Design the case of a robot arm's shoulder gearbox. Datum: the shoulder's level axis.

- Below: a turret hub, face 51 mm down, centre 54 ahead, with a 45 mm pilot, 2 high, and eight M4 screws from below on a 53 circle, ±15° and ±45° off the fore-and-aft line. The motor's shaft comes up through it.
- Worm: upright over the hub, fitted from above under a cap (53 mm across, 3 thick, four M3 on 46.5), between 17 × 40 × 13.25 taper roller bearings 27.5 above and below the axis.
- Wheel: 86.3 mm across, 26 over its hub, on a 30 mm shaft in 30 × 47 × 9 bearings, one of them in a side cover. Opposite: an angle sensor (two M2.5 on 53) and its cap (four M3 on 66); its 2 mm lead goes down into the hub.
- The arm's fork leaves a 96 mm radius over the top.

Peak 200 N m; outdoors; 30 yearly.

At 200 N m the wheel pushes the worm along with 200 / 0.04 = 5 kN, so the case must tie both worm bearings and the wheel together. I mill it from one block of 6061, 52 mm thick; a casting would need a pattern for 30 pieces.

The worm's bore is 40 mm and runs from the top through both bearing seats in one cut, so they are in line. It ends on a shoulder for the lower bearing. The wheel's room is 88 mm, open to one side, with the fixed shaft bearing at its bottom behind a 4 mm lip. Six M3 on a 95 mm circle hold the cover.

The front is rounded to a 26 mm radius over the worm, which keeps it inside the fork's sweep. A fully round worm cap is not inside: its front edge, broken by 0.5, stands √(53.5² + 80.5²) = 96.7 mm from the axis, 0.7 too far. So I ask the cap's designer for a flat across its front, 25 mm from the worm's axis, which brings it to √(54² + 79²) = 95.7 mm. The cap's screws fit four ways round, so it must go on with the flat ahead. The case suits it as it is: its own top edge stands √(51² + 80²) = 94.9 mm from the axis. At the bottom a foot of 31 mm radius, 13 high, takes the eight screws. A groove 14 wide and 2 deep leads the sensor's lead down.

The part in build123d (millimetres):

```python
"""Shoulder housing. The shoulder's axis is z, toward the side cover; x points down and y ahead."""

import math
from collections import namedtuple
from build123d import *

PRESS = 0.01  # off each bearing's seat, M7
LEAD_IN = 0.5
PITCH = {2.5: 0.45, 3: 0.5, 4: 0.7, 5: 0.8, 6: 1, 8: 1.25, 12: 1.5, 16: 1.5}  # ISO 261
BEARINGS = {  # bore, outside, width
    "6004": (20, 42, 12), "6202": (15, 35, 11), "6805": (25, 37, 7), "6906": (30, 47, 9),
    "7002": (15, 32, 9), "30203": (17, 40, 13.25), "RB6013": (60, 90, 13),
}
NEEDLE_THRUST = (10, 24, 5.75)
X = Vector(1, 0, 0)
Z = Vector(0, 0, 1)
FEATURES = []  # the machined features of the piece being built, in order


def note(kind, **sizes):
    FEATURES.append(dict(kind=kind, **sizes))


def polar(radius, angle):
    return radius * math.cos(math.radians(angle)), radius * math.sin(math.radians(angle))


def circle(pcd, count, z, start=0, centre=(0, 0)):
    """The points of a bolt circle."""
    spots = [polar(pcd / 2, start + 360 * k / count) for k in range(count)]
    return [(centre[0] + x, centre[1] + y, z) for x, y in spots]


def slab(width, depth, radius, z0, z1, centre=(0, 0), mode=Mode.ADD):
    """A rounded rectangle, raised from z0 to z1."""
    with BuildSketch(Plane.XY.offset(z0)) as sketch:
        with Locations(centre):
            RectangleRounded(width, depth, radius)
    extrude(sketch.sketch, z1 - z0, mode=mode)


def cutter(profile, points, out):
    """Cuts a round profile of (radius, depth) at each point; out is the normal of the face."""
    edge = [(0, 0, 0), *[(r, 0, -depth) for r, depth in profile]]
    tool = Solid.revolve(Face(Wire.make_polygon(edge)), 360, Axis.Z)
    add([tool.moved(Location(Plane(point, z_dir=out))) for point in points], mode=Mode.SUBTRACT)


def tapped(points, out, thread, depth, through=False, sink=0):
    """Tapped holes, countersunk to that diameter; a blind one is drilled two pitches deeper and ends in the drill's point."""
    core, floor = thread - PITCH[thread], depth + 2 * PITCH[thread]
    end = [(0, depth)] if through else [(core / 2, depth), (core / 2, floor), (0, floor + 0.3 * core)]
    mouth = [(sink / 2, 0), (thread / 2, (sink - thread) / 2)] if sink else [(thread / 2, 0)]
    cutter([*mouth, (thread / 2, depth), *end], points, out)
    note("hole", points=points, out=out, d=core, depth=depth if through else floor, through=through, tap=thread, tap_depth=depth, **({"sink": sink} if sink else {}))


def seat(point, out, d, depth, lead=LEAD_IN):
    """A bored seat with a lead-in."""
    cutter([(d / 2 + lead, 0), *([(d / 2, lead)] if lead else []), (d / 2, depth), (0, depth)], [point], out)
    note("seat", point=point, out=out, d=d, depth=depth, lead=lead)


def housed(size):
    """The bore that takes a bearing."""
    return BEARINGS[size][1] - PRESS


Worm = namedtuple("Worm", "name module d thread collar back shoulder end flange bearing bore flange_d")  # thread, back, shoulder, end and motor flange from its middle
Gearbox = namedtuple("Gearbox", "name worm teeth centres face hub room r pcd half key")  # hub and half: half the widths of wheel hub and housing
SMALL_WORM = Worm("Worm", 2, 22.4, 14, 17.2, 18.5, 25.5, 38, 39, "7002", 8, 34)  # diameter quotient 11.2
LARGE_WORM = Worm("Shoulder worm", 2.5, 28, 18, 21.4, 27.5, 27.5, 46, 48, "30203", 10, 44)  # shoulder and elbow
SHOULDER = Gearbox("Shoulder", LARGE_WORM, 32, 54, 22, 13, 88, 51, 95, 26, 25)
THRUST_X = SMALL_WORM.back + NEEDLE_THRUST[2]
SHAFT_BEARING = "6906"
LIP_D = 42
SHAFT_BEARING_W = BEARINGS[SHAFT_BEARING][2]
SENSOR_CAP_PCD = 66
SENSOR_PCD = 53
HUB_SCREWS = [polar(26.5, angle + half) for angle in (-45, -15, 15, 45) for half in (0, 180)]
HUB_PILOT = 45
SHOULDER_FOOT_R, SHOULDER_FOOT_H = 31, 13


def far_end(worm):
    return worm.shoulder + BEARINGS[worm.bearing][2]


def cap_bore(worm):
    return BEARINGS[worm.bearing][1] if worm is LARGE_WORM else NEEDLE_THRUST[1]


def worm_cap_screws(box):
    return circle(cap_bore(box.worm) + 6.5, 4, 0, 45)


def cap_seat(box, y):
    """The bore from the cap's end, which takes both bearings of the large worm."""
    seat((-box.r, y, 0), -X, cap_bore(box.worm) - PRESS, box.r + (far_end(box.worm) if box.worm is LARGE_WORM else 1 - THRUST_X))
    tapped([(-box.r, y + dy, dz) for dy, dz, _ in worm_cap_screws(box)], -X, 3, 6)


def wheel_room(box, capped=True, lead=0):
    """lead is the angle at which the sensor's lead leaves."""
    seat((0, 0, box.half), Z, box.room, box.half + box.hub)
    seat((0, 0, -box.hub), Z, housed(SHAFT_BEARING), SHAFT_BEARING_W)
    seat((0, 0, -box.half), -Z, LIP_D, box.half - box.hub - SHAFT_BEARING_W)
    tapped(circle(box.pcd, 6, box.half), Z, 3, 6)
    tapped(circle(SENSOR_PCD, 2, -box.half, lead + 90), -Z, 2.5, 5.5)
    if capped:
        tapped(circle(SENSOR_CAP_PCD, 4, -box.half, 45), -Z, 3, 6.5)


def round_back(box, x0, x1):
    """Rounds the housing over the worm."""
    with BuildSketch(Plane.YZ.offset(x0)) as waste:
        with Locations((box.centres, 0)):
            Rectangle(40, 2 * box.half + 4, align=(Align.MIN, Align.CENTER))
            Circle(box.half, mode=Mode.SUBTRACT)
    extrude(waste.sketch, x1 - x0, mode=Mode.SUBTRACT)


box, foot_r, foot_h = SHOULDER, SHOULDER_FOOT_R, SHOULDER_FOOT_H
with BuildPart() as housing:
    with BuildSketch():
        Circle(box.r)
        Rectangle(2 * box.r, box.centres + foot_r + 1, align=(Align.CENTER, Align.MIN))
    extrude(amount=box.half, both=True)
    round_back(box, -box.r, box.r - foot_h)
    with BuildSketch(Plane.YZ.offset(box.r)):  # the foot follows the turret's hub
        with Locations((box.centres, 0)):
            Rectangle(40, 2 * box.half + 4, align=(Align.MIN, Align.CENTER))
            Circle(foot_r, mode=Mode.SUBTRACT)
    extrude(amount=-foot_h, mode=Mode.SUBTRACT)
    wheel_room(box, lead=90)
    slab(60, 14, 6, -foot_r, 2 - box.half, (box.r, box.centres), Mode.SUBTRACT)  # way for the sensor's lead
    cap_seat(box, box.centres)
    seat((box.r, box.centres, 0), X, HUB_PILOT, 2.5)
    seat((box.r - 2.5, box.centres, 0), X, 33, box.r - 2.5 - far_end(box.worm), lead=0)
    tapped([(box.r, box.centres + y, z) for y, z in HUB_SCREWS], X, 4, 8)

result = housing.part
```
